At each corner of a 24 t storage crane one part must sweep the floor rail, keep the crane from lifting off it, and meet the end buffer. From the floor and the rail's centreline: the rail is 65 mm high, with a head 55 wide and 25 deep, a web 31 wide and a foot rising to 17.5 mm beside the web; rail clips start 60 mm out and are 18 mm high, with bolt heads 100 mm out reaching 28 mm. The wheel box offers a flat front from 140 mm up, a 20 mm plate across two 25 mm cheeks 140 mm apart, with M16 threads at ±55 mm, 250 mm up, and the buffer's 80 mm cap pushes with up to 24 kN at 165 mm; 40 a year, in a dusty hall.

One flat plate can do all three jobs if its lower edge follows the rail. I use 20 mm S355, laser-cut, 180 mm wide and reaching from 21 to 285 mm above the floor.

The cut-out clears the rail's top by 3 mm and its head by 6 mm a side, so it pushes off loose pieces without rubbing. Below the head it closes in to 20.5 mm from the centreline. That puts 7 mm of steel under each side of the head, with 3 mm of lift before it catches. The hooks end 50 mm out and the edge then slopes up and outward, over the clips and their bolt heads.

The plate is solid where the buffer's cap lands, and the wheel box's front backs it over most of that area. The cap pushes between the cheeks, so the claw and the front bend together. Even if the claw worked alone, over the 65 mm of the cap's height that is backed and a span of 160 mm, the 24 kN would give 24,000 × 160 / 4 / (65 × 20² / 6) = about 220 MPa, against a yield of 345 MPa. Two M16 bolts in 18 mm holes hold it, and a bent claw can be replaced. It doesn't lift off the rail, since its hooks are 41 mm apart and the head is 55 mm wide: it slides off the rail's end, and the buffer, whose rod lies over the rail there, must be unbolted from its post first.

The part in CadQuery (millimetres):

```python
"""Rail claw. Sweeps the rail, hooks under its head inside the rail clips, and meets the buffer."""

import cadquery as cq

SIDES = (-1, 1)
MEDIUM = 20
CLEAR = {5: 5.5, 6: 6.6, 8: 9, 10: 11, 12: 13.5, 14: 16, 16: 18, 20: 22}  # clearance holes
RAIL_H = 65
RAIL_HEAD = 55
RAIL_HEAD_H = 25
RAIL_WEB = 31
CLIP_U = (60, 100, 122)
CLAW_BOLTS = [(s * 55, 250) for s in SIDES]


def symmetric(half):
    """An outline from its right half."""
    return [*half, *[(-x, y) for x, y in reversed(half)]]


def plate(outline, thick, *holes):
    """A profile-cut plate about z = 0. holes: (diameter, places)."""
    profile = cq.Workplane("XY").polyline(outline).close()
    for d, spots in holes:
        profile = profile.pushPoints(spots).circle(d / 2)
    return profile.extrude(thick / 2, both=True)


head, neck, under = RAIL_HEAD / 2 + 6, RAIL_WEB / 2 + 5, RAIL_H - RAIL_HEAD_H - 3

result = plate(
    symmetric([(head, RAIL_H + 3), (head, under), (neck, under), (neck, 21), (CLIP_U[0] - 10, 21), (CLIP_U[0], 42), (90, 70), (90, 285)]),
    MEDIUM,
    (CLEAR[16], CLAW_BOLTS),
)
```
